This part lies between a quadcopter's top plate and the battery pack strapped onto it, and keeps the pack from sliding or resting on screws.

- The plate is flat and 42 mm wide. Positions are from the frame's centre, x forward.
- Screw heads, 5.5 mm across and 3 mm high, stand at x 36.5, -39 and -106, y ±15.5 mm. A long pack may reach over all of them and must clear them by at least 1 mm.
- The plate has windows 15 mm wide on the centreline: 15.5 mm long at x 17, -54.5 and -81.5, and 22 mm long at x -14. Keep them open.
- Pack and load weigh 3.5 kg and press with up to 135 N.
- It must stay on the plate when the pack comes off. 300 a year.

Rubber grips the pack, and adhesive-backed sheet stays on the plate without fasteners. The shape is flat, so it is die-cut in one stroke.

Thickness follows from the screw heads: 4.5 mm of rubber over 3 mm heads leaves 1.5 mm, with 0.5 mm in hand for squash under load.

The pad is about 129 mm long, so it fits between the front and rear screws, and 41 mm wide, just inside the plate's edges. The middle pair of screws falls within its length, so it has a notch from each side, 11 mm wide and rounded about the head, with 2.75 mm of room all round.

Its four windows match the plate's, so no sticky backing faces the electronics below. The narrowest strip left is 4.75 mm, at the front, slightly more than the sheet's thickness.

The part in build123d (millimetres):

```python
"""Battery pad."""

from build123d import *

PAD_T = 4.5
COLUMN_Y = 15.5
COLUMN_X = (36.5, -39, -106)
WINDOW_R = 2.5
TOP_HALF = 21
TOP_WINDOWS = [(17, 15.5, 15), (-14, 22, 15), (-54.5, 15.5, 15), (-81.5, 15.5, 15)]
PAD_OUTLINE = [(-95, 7, 4), (-100.5, 13, 2.5), (-93, 20.5, 3), (26, 20.5, 3), (29.5, 9, 20)]
PAD_NOTCH_W = 11


def both_sides(half):
    """The corners of a left half, followed by their mirror images."""
    return half + [(x, -y, radius) for x, y, radius in reversed(half) if y]


def pairs(places):
    return [(x, side * y) for x, y in places for side in (1, -1)]


def outline(corners, plane=Plane.XY):
    """A sketch through corners (x, y) or (x, y, radius)."""
    points = [corner[:2] for corner in corners]
    if sum(a[0] * b[1] - b[0] * a[1] for a, b in zip(points, points[1:] + points[:1])) < 0:
        points.reverse()
    with BuildSketch() as shape:
        Polygon(*points, align=None)
        for x, y, *radius in corners:
            if any(radius):
                fillet(shape.vertices().sort_by_distance((x, y))[0], *radius)
    return plane * shape.sketch


def windows(rows):
    with BuildSketch() as shape:
        for x, length, width in rows:
            with Locations((x, 0)):
                RectangleRounded(length, width, WINDOW_R)
    return shape.sketch


with BuildPart() as part:
    extrude(outline(both_sides(PAD_OUTLINE)), PAD_T)
    extrude(windows(TOP_WINDOWS), PAD_T, mode=Mode.SUBTRACT)
    with BuildSketch():
        with Locations(*pairs([(COLUMN_X[1], TOP_HALF)])):
            SlotCenterToCenter(2 * (TOP_HALF - COLUMN_Y), PAD_NOTCH_W, rotation=90)
    extrude(amount=PAD_T, mode=Mode.SUBTRACT)

result = part.part
```
